Wire must not touch iron where the coils of our servomotor turn round the ends of the stator. Design the piece that goes between, one on each end of the stack, 600 a year.

From the axis, the stack has a 61 mm bore and twelve teeth 8 mm wide. Its slots run from 32 to 45 mm radius, with 3 mm mouths. A 60 mm rotor turns inside. The surrounding shell is 96 mm in bore at one end. Aramid paper 0.25 mm thick lines the slots and stands 3 mm out of the stack at each end.

Each tooth gets 100 turns of 0.67 mm wire, wound under tension directly over this piece, and the turns must not slide inward or outward. Under the turns of some teeth lies a temperature sensor, 9 x 3 x 2.5 mm, put in before winding. The supply is 400 V and the winding is rated to 155 °C. The coils are varnished afterwards.

Twelve supports and two rims in an insulator that stands 155 °C would take long to mill, so the piece is moulded, in PPS with 40% glass. It parts on its flat underside, and the walls have 1° of draft.

A 1.5 mm base lies on the iron, from 61.2 to 95 mm across, clear of rotor and shell. On each tooth stands a saddle 7.9 mm wide and 4 mm high. Its top edges are rounded by 0.75 mm, so that wire under tension doesn't bend over a sharp corner. An inner rim 8 mm high and an outer one 6 mm high keep the turns from sliding.

A groove 3.5 mm wide runs along every saddle, down to the base. It takes the 3 mm sensor flush under the turns, on whichever tooth it is wanted. The slots are cut through with their mouths, so that the wire and the paper liners can pass. The liners are needed here too: each tooth is 0.05 mm wider than its saddle on either side, and only the paper keeps the wire off those edges.

The part in CadQuery (millimetres):

```python
"""End insulator."""

import math
import cadquery as cq

SLOTS = 12
TOOTH_W, SLOT_MOUTH, SLOT_IN, SLOT_OUT, SLOT_R = 8, 3, 32, 45, 0.5  # slot: radial limits and corner radius
INSULATOR_D, INSULATOR_BORE, INSULATOR_T, INSULATOR_ROOT_R, INSULATOR_DRAFT = 95, 61.2, 1.5, 0.4, 1  # one on each end of the stack
SADDLE_H, SADDLE_R, SADDLE_GROOVE, INNER_RIM_H, OUTER_RIM_H = 4, 0.75, 3.5, 8, 6  # the turns lie on its saddles, between its rims


def slot_corners():
    """One side of a stator slot that lies along +x, from the tooth's tip to the yoke."""
    half = math.radians(180 / SLOTS)
    return [(x, x * math.tan(half) - TOOTH_W / 2 / math.cos(half)) for x in (SLOT_IN, SLOT_OUT)]


def slot_outline():
    (x0, y0), (x1, y1) = slot_corners()
    return [(x0, -y0), (x1, -y1), (x1, y1), (x0, y0)]


def slot_sketch():
    """A stator slot along +x, with its mouth."""
    outline = slot_outline()
    return (
        cq.Sketch()
        .polygon(outline + outline[:1])
        .vertices()
        .fillet(SLOT_R)
        .reset()
        .push([(SLOT_IN, 0)])
        .rect(2 * SLOT_MOUTH, SLOT_MOUTH)
        .reset()
        .clean()
    )


lean, middle = 90 - INSULATOR_DRAFT, (INSULATOR_D + INSULATOR_BORE) / 4
slope = math.tan(math.radians(INSULATOR_DRAFT))
bore_r, outer_r = INSULATOR_BORE / 2, INSULATOR_D / 2
inner_rim_r, outer_rim_r = SLOT_IN - 0.05, outer_r - INSULATOR_T  # the rims' faces towards the turns

section = (
    cq.Sketch()
    .polygon([
        (bore_r, 0),
        (outer_r, 0),
        (outer_r - OUTER_RIM_H * slope, OUTER_RIM_H),
        (outer_rim_r + OUTER_RIM_H * slope, OUTER_RIM_H),
        (outer_rim_r + INSULATOR_T * slope, INSULATOR_T),
        (inner_rim_r - INSULATOR_T * slope, INSULATOR_T),
        (inner_rim_r - INNER_RIM_H * slope, INNER_RIM_H),
        (bore_r + INNER_RIM_H * slope, INNER_RIM_H),
        (bore_r, 0),
    ])
    .vertices(">>Y[1]")
    .fillet(INSULATOR_ROOT_R)
    .reset()
)
insulator = cq.Workplane("XZ").placeSketch(section).revolve(360, (0, 0, 0), (0, 1, 0))

groove_floor = SADDLE_GROOVE - 2 * SADDLE_H * slope  # the groove widens upwards to its full width
saddle_section = (
    cq.Sketch()
    .push([(0, SADDLE_H / 2)])
    .trapezoid(TOOTH_W - 0.1, SADDLE_H, lean)
    .reset()
    .vertices(">Y")
    .fillet(SADDLE_R)
    .reset()
    .push([(0, INSULATOR_T + SADDLE_H / 2)])
    .trapezoid(groove_floor, SADDLE_H, 180 - lean, mode="s")
    .reset()
    .vertices(">>Y[1]")
    .fillet(INSULATOR_ROOT_R)
    .reset()
)
saddle = (
    cq.Workplane("YZ", origin=(middle, 0, 0))
    .placeSketch(saddle_section)
    .extrude((INSULATOR_D - INSULATOR_BORE - INSULATOR_T) / 4 - 0.3, both=True)
)
for k in range(SLOTS):
    insulator = insulator.union(saddle.rotate((0, 0, 0), (0, 0, 1), 360 * k / SLOTS))

slot = cq.Workplane("XY").placeSketch(slot_sketch()).extrude(INNER_RIM_H + 1, taper=-INSULATOR_DRAFT)
for k in range(SLOTS):
    insulator = insulator.cut(slot.rotate((0, 0, 0), (0, 0, 1), 360 * (k + 0.5) / SLOTS))

result = insulator
```
